The lifting platform of a driverless carrier: a flat steel pallet of 1,000 kg lies on it, with its centre within 100 mm of the middle. 100 a year. Datum: the platform's centre.
- Four lift rails below at x = ±62.5 and ±237.5, with M8 threads at y = 495, 430, 90, -90, -395 and -515.
- Two seats for pallet pins come from below at y = ±540: spigot 89.7, four M6 screws on a 104 circle, at 45° to the x and y axes.
- A code reader looks up through the middle and needs 110 clear; its feet take M5 at (±18, ±80).
- M18 x 1 pallet sensors at (80, ±575).
- A bellows frame below, 584 x 1,384 with corners of 87, has M5 threads at (±282, ±190), (±282, ±570) and (±120, ±682).
- Fixed post caps on both sides begin at x = ±310.
- The pallet needs a flat face; hands touch the edges.

Bending hardly matters here. Spread over the plate the pallet presses with 12 kPa, and between rails 175 apart that gives about 3 MPa. What sets the 10 mm is the fastening. The M8 heads must sink flush, which takes 4.5 mm and leaves 5.5 under them, and the pin seats, reader and sensors all screw into threads in the plate itself.

The outline is 590 x 1,390 with 90 mm corners. It covers the bellows frame by 3 mm all round and passes the post caps with 15 to spare.

It is one laser-cut S355 plate with no bends. Openings of 90 take the pin seats, and one of 110 the reader's view. Threads and countersinks are made in a jig, with the mouths of the threads countersunk so that no burr lifts the pallet. The outer edges get a 0.5 chamfer for the hands.

CAD program (FreeCAD, mm):

```python
"""Deck."""

import math
import FreeCAD as App
import Part
from FreeCAD import Vector

DECK_BREAK = 0.5
DECK_W, DECK_L, DECK_R, DECK_T, DECK_HOLE = 590, 1390, 90, 10, 110
LOCATOR_Y = 540
SEAT_D = 90
PALLET_SENSOR_X, PALLET_SENSOR_Y, PALLET_SENSOR_D = 80, 575, 18
BELLOWS_HOLES = [(s * 282, y) for s in (1, -1) for y in (-570, -190, 190, 570)] + [(x, s * 682) for s in (1, -1) for x in (-120, 120)]
SEAT_PCD = 104
UNIT_X, PIVOT_Y = 150, 475
RAIL_X = 87.5
RAIL_HOLES = (-20, 45, 385, 565, 870, 990)
READER_FOOT = 80
READER_PITCH = 36
CLEARANCE = {3: 3.4, 4: 4.5, 5: 5.5, 6: 6.6, 8: 9, 10: 11}
SUNK_HEAD = 2.24  # ISO 10642 head, in diameters
SIDES = (1, -1)


def grid(dx, dy, centre=(0, 0)):
    """Corners of a rectangle, or the ends of a line if one side is 0."""
    return [(centre[0] + a, centre[1] + b) for a in sorted({-dx / 2, dx / 2}) for b in sorted({-dy / 2, dy / 2})]


def circle(pcd, count, start=0, centre=(0, 0)):
    return polar(pcd, [start + 360 * k / count for k in range(count)], centre)


def polar(pcd, angles, centre=(0, 0)):
    return [(centre[0] + pcd / 2 * math.cos(math.radians(a)), centre[1] + pcd / 2 * math.sin(math.radians(a))) for a in angles]


def break_edges(sheet, thickness, size):
    """Chamfers the edges where both faces of a sheet or plate meet its cuts. A size of 0 leaves it as it comes off the laser."""
    if size:
        edges = [e for e in sheet.Edges if abs(e.CenterOfMass.z - thickness / 2) > thickness / 4]
        sheet = sheet.makeChamfer(size, edges)
    return sheet


RAIL_PLANES = [s * UNIT_X + k * RAIL_X for s in SIDES for k in (s, -s)]
DECK_HOLES = [(x, PIVOT_Y - along) for along in RAIL_HOLES for x in RAIL_PLANES]
SEAT_HOLES = [p for s in SIDES for p in circle(SEAT_PCD, 4, 45, (0, s * LOCATOR_Y))]
PALLET_SENSORS = [(PALLET_SENSOR_X, s * PALLET_SENSOR_Y) for s in SIDES]
READER_FEET = grid(READER_PITCH, 2 * READER_FOOT)


def countersunk(radius, sink_radius):
    """Cutter for a through hole with a 90 degree countersink at the top of the deck."""
    profile = Part.makePolygon([
        Vector(0, 0, -1),
        Vector(radius, 0, -1),
        Vector(radius, 0, DECK_T - (sink_radius - radius)),
        Vector(sink_radius, 0, DECK_T),
        Vector(0, 0, DECK_T),
        Vector(0, 0, -1),
    ])
    return Part.Face(profile).revolve(Vector(0, 0, 0), Vector(0, 0, 1), 360)


def sunk_hole(d):
    return countersunk(CLEARANCE[d] / 2, SUNK_HEAD * d / 2)


edge = DECK_BREAK

deck = Part.makeBox(DECK_W, DECK_L, DECK_T, Vector(-DECK_W / 2, -DECK_L / 2, 0))
corners = [e for e in deck.Edges if abs(e.CenterOfMass.z - DECK_T / 2) < DECK_T / 4]
deck = deck.makeFillet(DECK_R, corners)
openings = [Part.makeCylinder(DECK_HOLE / 2, DECK_T + 2, Vector(0, 0, -1))]
for x, y in grid(0, 2 * LOCATOR_Y):
    openings.append(Part.makeCylinder(SEAT_D / 2, DECK_T + 2, Vector(x, y, -1)))
deck = deck.cut(openings)
deck = break_edges(deck, DECK_T, edge)

cutters = []
for holes, d in ((SEAT_HOLES, 6), (READER_FEET, 5), (PALLET_SENSORS, PALLET_SENSOR_D)):  # tapped
    hole = countersunk(d / 2, d / 2 + DECK_BREAK)
    cutters += [hole.translated(Vector(x, y, 0)) for x, y in holes]
for holes, d in ((DECK_HOLES, 8), (BELLOWS_HOLES, 5)):
    hole = sunk_hole(d)
    cutters += [hole.translated(Vector(x, y, 0)) for x, y in holes]

result = deck.cut(cutters)
Part.show(result)
```
